A robot's head of about 0.4 kg tilts on a servo, and this part carries the servo on top of the torso's spine, a 40 mm square tube with 4 mm walls that ends 58 mm below the tilt axis and has a 4.5 mm hole in each side wall, 70 mm below the axis and 9 mm behind it. The servo body is 28.5 mm deep and 34 mm wide, its underside is 35.25 mm below the axis with four M2.5 threads spaced 16 mm fore and aft and 12 mm across, and it gives 3.3 Nm at its peak. Its two plugs sit in its rear face, and the leads to the head rise behind it. Round it the chest has an opening 70 mm wide with its floor 52 mm below the axis, inside a shell of 37.5 mm inner radius about that axis, and the inside of the torso should not show; screws on a 16 mm circle about the axis are driven from both sides, in each of 100 robots a year.

Three jobs meet in one place: plugging the tube, holding the servo and closing the view into the chest. Sintered PA12 can do them in one piece, where machining would need several.

A plug 31.6 mm square enters the tube by 20 mm. Threaded inserts in its two sides take M4 screws through the tube's walls. Above it a 6 mm floor rests on the tube's end and carries a pedestal of the servo's own outline.

The servo's screws come from below through deep counterbores and clamp 4 mm of nylon, so they go in before the plug enters the tube. At 3.3 Nm, two screws share 3.3 / 0.016 = 206 N.

Side walls 2 mm thick line the opening with 0.5 mm of play and follow the shell's curve at 36.7 mm radius. A 24 mm hole in each lets the driver reach the screws on the tilt axis.

Floor and side walls that ended with the tube, 20 mm behind the axis, would stop 17.5 mm short of the shell and show the inside of the torso. So they run back to 36.7 mm, as they do in front, and stop 0.8 mm short of it. A notch 30 mm wide in the floor behind the tube is open to the rear, so that the leads go in sideways with their plugs on.

The shell's inner face closes the back. Its designer is asked to paint it there, 65 mm wide and from 30 mm below the floor upward: the servo, 34 mm wide, hides the notch from straight ahead, and a slanting look past it ends on that paint.

Open driver holes would show the inside of the chest too. Once the screws are in, and before the part goes into the chest, a 30 mm disc of self-adhesive black film covers each hole from outside. It sticks by a rim 3 mm wide, and at 0.1 mm thick it leaves 0.4 mm of the play.

The part in build123d (millimetres):

```python
"""Neck base. Plugs the spine, carries the tilt servo and lines the recess in the chest."""

from build123d import *

CLEARANCE = {2: 2.4, 2.5: 2.9, 3: 3.4, 4: 4.5, 5: 5.5, 6: 6.6}
COUNTERBORE = {2: 4.4, 2.5: 5.2, 3: 6.2, 4: 7.8, 5: 9.5, 6: 11}
INSERT_LENGTH = {3: 5, 4: 6}
BASE_Z = (-18, -10, 0.5)
BEAM_TOP = 800
SHELL_WALL = 2.5
ARM_PLATE_T = 10
CORE_TOP = BEAM_TOP + BASE_Z[0] - ARM_PLATE_T
TORSO_R = 40
TILT_Z = 1252
NECK_FLOOR = 1200
NECK_HALF = 35
SPINE, SPINE_WALL, SPINE_Z = 40, 4, (CORE_TOP + 10, NECK_FLOOR - 6)
SPINE_SCREWS = (SPINE_Z[0] + 26, SPINE_Z[0] + 42, SPINE_Z[1] - 12)
NECK_SCREW_Y = 9
SERVO_X = (-35.25, 11.25)
SERVO_W = 28.5
SERVO_L = 34
SERVO_FOOT = [(y, -SERVO_L / 2 + z) for y in (-8, 8) for z in (-6, 6)]


def disc(d, at=(0, 0)):
    with BuildSketch() as s:
        with Locations(at):
            Circle(d / 2)
    return s.sketch


def outline(*corners):
    """A polygon; a third number rounds that corner."""
    with BuildSketch() as s:
        Polygon(*[c[:2] for c in corners], align=None)
        for c in corners:
            if len(c) > 2 and c[2] > 0:
                fillet(s.vertices().sort_by_distance((c[0], c[1], 0))[0], c[2])
    return s.sketch


def rect(u0, u1, v0, v1, r=0):
    return outline((u0, v0, r), (u1, v0, r), (u1, v1, r), (u0, v1, r))


def pad(w, h, r=0, at=(0, 0)):
    return rect(at[0] - w / 2, at[0] + w / 2, at[1] - h / 2, at[1] + h / 2, r)


ADD = Mode.ADD
CUT = Mode.SUBTRACT
DOWN = (Align.CENTER, Align.CENTER, Align.MAX)


def extrude_y(sketch, y0, y1, mode=ADD):
    """The sketch's coordinates are x and z."""
    extrude(Plane.XZ.offset(-y0) * sketch, y1 - y0, dir=(0, 1, 0), mode=mode)


def extrude_z(sketch, z0, z1, mode=ADD):
    extrude(Plane.XY.offset(z0) * sketch, z1 - z0, dir=(0, 0, 1), mode=mode)


def frame(origin, z, x=None):
    return Plane(origin, x_dir=x, z_dir=z).location


def on_x(x, out, points):
    """Places on a face, each with its z out of the material."""
    return [frame((x, y, z), (out, 0, 0), (0, 1, 0)) for y, z in points]


def on_y(y, out, points):
    return [frame((x, y, z), (0, out, 0), (1, 0, 0)) for x, z in points]


def within(where, places):
    return [where * p for p in places]


def drilled(places, d, depth):
    with Locations(*places):
        Cylinder(d / 2, depth, align=DOWN, mode=CUT)


def cleared(places, m, depth, counterbore=0):
    drilled(places, CLEARANCE[m], depth)
    if counterbore:
        drilled(places, COUNTERBORE[m], counterbore)


def insert_holes(places, m):
    drilled(places, m + 1, INSERT_LENGTH[m] + 3)


SPINE_BORE = SPINE - 2 * SPINE_WALL
TILT_SERVO = frame((0, SERVO_L / 2, 0), (0, 1, 0), (0, 0, 1))
NECK_INSERTS = [p for side in (-1, 1) for p in on_y(side * (SPINE_BORE / 2 - 0.2), side, [(-NECK_SCREW_Y, SPINE_SCREWS[2] - TILT_Z)])]

floor, under, plug = NECK_FLOOR - TILT_Z, SPINE_Z[1] - TILT_Z, SPINE_SCREWS[2] - TILT_Z - 8
r, half = TORSO_R - SHELL_WALL - 0.8, NECK_HALF - 0.5
with BuildPart() as p:
    extrude_z(rect(-r, r, -half, half), under, floor)
    for side in (-1, 1):
        extrude_y(outline((-r, floor), (r, floor), (r, r, r - 0.1), (-r, r, r - 0.1)), side * (half - 2), side * half)
    extrude_y(disc(24), -50, 50, CUT)  # for the driver; film covers both holes afterwards
    extrude_z(rect(-r - 5, -SPINE / 2, -15, 15, 4), under, floor, CUT)  # the leads rise here
    extrude_z(pad(SPINE_BORE - 0.4, SPINE_BORE - 0.4, 3), plug, under)
    chamfer(p.edges().group_by(Axis.Z)[0], 1)
    extrude_z(pad(SERVO_W, SERVO_L, 3), floor, SERVO_X[0])
    cleared(within(TILT_SERVO, on_x(plug, -1, SERVO_FOOT)), 2.5, SERVO_X[0] - plug, SERVO_X[0] - plug - 4)
    insert_holes(NECK_INSERTS, 4)

result = p.part
```
